- Lines a vertical thruster tunnel through the tail of a flooded hull.
- Datum: where the tunnel's axis crosses the hull's axis, 4505 mm aft of the nose.
- The skin is 5 mm thick. Its outside is a 500 mm radius cylinder to 4370 mm aft, then a tangent arc of 2150 mm radius. Its mouths, top and bottom, are 248 mm across.
- A 240 mm rotor turns in the tunnel, 114 mm above the datum.
- The thruster's strut enters from aft, centred 334 mm above the datum. It is 65 mm along the tunnel and 30 mm wide, with edges rounded to 14 mm radius, and carries all thruster loads to the frame.
- Foam blocks are cut to the duct's outside and support it.
- Sea water at up to 61 MPa on both faces; only water flow loads the wall.
- Needed: five a year.

The foam backs the duct and the strut takes the thrust, so the wall only has to keep its shape and stay smooth. A 4 mm ABS sheet does that. It is cut on a router with its slot, as a laser would melt the edges and give off hydrogen cyanide, then rolled hot and welded along one seam, so no tool is needed for five a year.

The bore is 248 mm, the same as the mouths, with 4 mm round the rotor. ABS shrinks about 0.7% at 61 MPa, which takes less than 1 mm of that.

Both ends follow the curved hull and stop 1.5 mm under the skin, so the duct never pushes the skins off their seats. The strut passes through a rounded slot of 68 × 33 mm, measured on the outside. Its edges are square to the sheet, so once rolled it is 32 mm wide at the bore. That leaves 1.5 mm above and below the strut, 1 mm at its sides and 0.75 mm at its rounded edges. The seam runs down the opposite side, clear of the slot.

The part in CadQuery (millimetres):

```python
"""Stern lift duct."""

import math
import cadquery as cq

HULL_R = 500
TAIL_X, TAIL_OGIVE = -4370, 2150               # where the taper starts, and its radius
SKIN = 5
FRAMES = {"stern tunnel": -4660}               # their forward faces
TUNNEL_D = 248
DUCT_WALL = 4
STRUT_LENGTH = 109
STRUT_CHORD = 65
STRUT_WIDTH = 30
POD_FLAT = 46
POD_OUT = 334                                  # in a tunnel, from the hull's axis


def hull_r(x, depth=0.0):
    """The radius at x of the surface that lies depth under the outside."""
    return math.sqrt((TAIL_OGIVE - depth) ** 2 - (x - TAIL_X) ** 2) - TAIL_OGIVE + HULL_R


STRUT_FOOT = POD_FLAT + STRUT_LENGTH
DUCT_R = TUNNEL_D / 2 + DUCT_WALL

# The duct stands on the hull's axis: z toward the mouth that the pod faces, x aft toward its strut
x = FRAMES["stern tunnel"] + STRUT_FOOT
depth = SKIN + 1.5
fore, aft = x - TAIL_X, 200
middle = (fore + aft) / 2
room = (
    cq.Workplane("XY")
    .moveTo(fore, 0)
    .lineTo(fore, hull_r(x - fore, depth))
    .threePointArc((middle, hull_r(x - middle, depth)), (aft, hull_r(x - aft, depth)))
    .lineTo(aft, 0)
    .close()
    .revolve(360, (0, 0, 0), (1, 0, 0))
)

slot = (
    cq.Workplane("YZ")
    .pushPoints([(0, POD_OUT)])
    .slot2D(STRUT_CHORD + 3, STRUT_WIDTH + 3, 90)
    .extrude(TUNNEL_D)
)

# A sleeve with a narrow slit along its fore side
sleeve = (
    cq.Workplane("XZ")
    .moveTo(-DUCT_R + DUCT_WALL / 2, 0)
    .rect(DUCT_WALL, 2 * HULL_R)
    .revolve(359.8, (0, 0, 0), (0, 1, 0))
    .rotate((0, 0, 0), (0, 0, 1), 0.1)
    .intersect(room)
    .cut(slot)
)

# The outside of the sleeve, thickened inward so that every edge is square to the wall
wall = max(sleeve.faces("%CYLINDER").vals(), key=lambda face: face.Area())
tube = wall.thicken(-DUCT_WALL)

result = cq.Workplane(obj=tube)
```
